This piece carries a hand winch's axle beside an upright post of 31.75 mm tube. With the axle as datum, x toward the post and y up along it, the post's axis is at x = 99; the mounting plane touches the post's rear side and is square to the M12 axle, a 9.5 mm spring pin goes through at (-34.3, -24.5), and a brake pivot with a 44.45 mm foot is welded on at (8.3, 3.4). A brake drum of 105 mm turns about the axle and ends 14 mm in front of that plane. The rope pulls toward the post with up to 1.8 kN, as much as 80 mm in front of the plane; 2,400 a year, used on dusty sites.

The rope pulls well in front of the mounting plane, so bending decides the thickness. The moment is 1,800 x 0.083 = 149 N m. Just beyond the brake pivot the plate is 133 mm high, and at 6.35 mm thick it bears 149,000 / 894 = 167 MPa. I choose S355 for that.

A flat plate would hang on the post by one line of weld. Two flanges, 42 mm long at the bend, are therefore bent forward and butt on the side of the post. They reach 38 mm from the plate's back, nearly the post's full depth. The post is round, though: straight ends would touch it only at mid-depth and stand 14 mm off at the front edge, too far to weld. In front of the bend the flanges are so 8 mm longer, 50 mm in all, with their ends hollowed to a radius of 16 mm about the post's axis. They follow the tube from the bend to 2 mm short of the front edge, which leaves 20 mm of depth to weld. The upper one passes the drum's rim with almost 9 mm to spare.

The plate is laser-cut, with holes of 12.5 mm for the axle and 9.7 mm for the spring pin, then bent, welded and powder-coated. The free corners are rounded by 15 mm.

The model, in FreeCAD:

```python
"""Winch bracket. About the axle: x toward the post, y along it; two flanges butt on the post."""

import math

import FreeCAD as App
import Part
from FreeCAD import Vector

T_BAR = 6.35
POST_LEAN = 30
POST_D = 31.75
AXLE_AT = 696
AXLE_OUT = 99
PLATE_FROM = 596
PLATE_TO = 732
PLATE_OUT = 155
AXLE_HOLE = 12.5
BRAKE_TURN = 7
SPRING_PIN = (-22, -36)
SPRING_PIN_HOLE = 9.7
FLANGE_MORE = 8  # the flanges run on toward the post in front of the bend
HOLLOW_R = 16  # of the flanges' ends, about the post's axis

spring_pin = App.Rotation(Vector(0, 0, 1), BRAKE_TURN - POST_LEAN).multVec(Vector(*SPRING_PIN, 0))
PLATE_HOLES = [(0, 0, AXLE_HOLE), (spring_pin.x, spring_pin.y, SPRING_PIN_HOLE)]

low, high, out, flange = PLATE_FROM - AXLE_AT, PLATE_TO - AXLE_AT, AXLE_OUT - PLATE_OUT, 42
root = AXLE_OUT - POST_D / 2
outline = [(AXLE_OUT + 6, low), (AXLE_OUT + 6, high), (out + 22, high), (out, high - 30), (out, -48),
           (root - flange - 6, low)]
points = [Vector(x, y, 0) for x, y in outline]
bracket = Part.Face(Part.makePolygon(points + points[:1])).extrude(Vector(0, 0, T_BAR))
corners = [
    e for e in bracket.Edges
    if abs(e.tangentAt(e.FirstParameter).z) > 0.99 and e.CenterOfMass.x < 0
]
bracket = bracket.makeFillet(15, corners)
for x, y, d in PLATE_HOLES:
    bracket = bracket.cut(Part.makeCylinder(d / 2, T_BAR, Vector(x, y, 0)))

r = 1.5 * T_BAR  # the inside radius
hollow = Part.makeCylinder(HOLLOW_R, 400, Vector(AXLE_OUT, -200, T_BAR + POST_D / 2), Vector(0, 1, 0))
for y, side in ((low, -1), (high, 1)):
    edge = y + side * 2 * T_BAR
    inner, outer = edge - side * T_BAR / 2, edge + side * T_BAR / 2
    x = root - flange
    bend = r + T_BAR  # the outside radius, and the height of the bend's axis
    c = math.sqrt(0.5)

    p1 = Vector(x, y - side, 0)
    p2 = Vector(x, y, 0)
    outer_mid = Vector(x, y + side * bend * c, bend - bend * c)
    p3 = Vector(x, outer, bend)
    p4 = Vector(x, outer, 38)
    p5 = Vector(x, inner, 38)
    p6 = Vector(x, inner, bend)
    inner_mid = Vector(x, y + side * r * c, bend - r * c)
    p7 = Vector(x, y, T_BAR)
    p8 = Vector(x, y - side, T_BAR)
    profile = Part.Wire([
        Part.LineSegment(p1, p2).toShape(),
        Part.Arc(p2, outer_mid, p3).toShape(),
        Part.LineSegment(p3, p4).toShape(),
        Part.LineSegment(p4, p5).toShape(),
        Part.LineSegment(p5, p6).toShape(),
        Part.Arc(p6, inner_mid, p7).toShape(),
        Part.LineSegment(p7, p8).toShape(),
        Part.LineSegment(p8, p1).toShape(),
    ])
    lip = Part.Face(profile).extrude(Vector(flange, 0, 0))
    more = Part.makeBox(FLANGE_MORE, T_BAR, 38 - r - T_BAR, Vector(root, edge - T_BAR / 2, r + T_BAR))
    bracket = bracket.fuse(lip.fuse(more).cut(hollow)).removeSplitter()

result = bracket
Part.show(result)
```
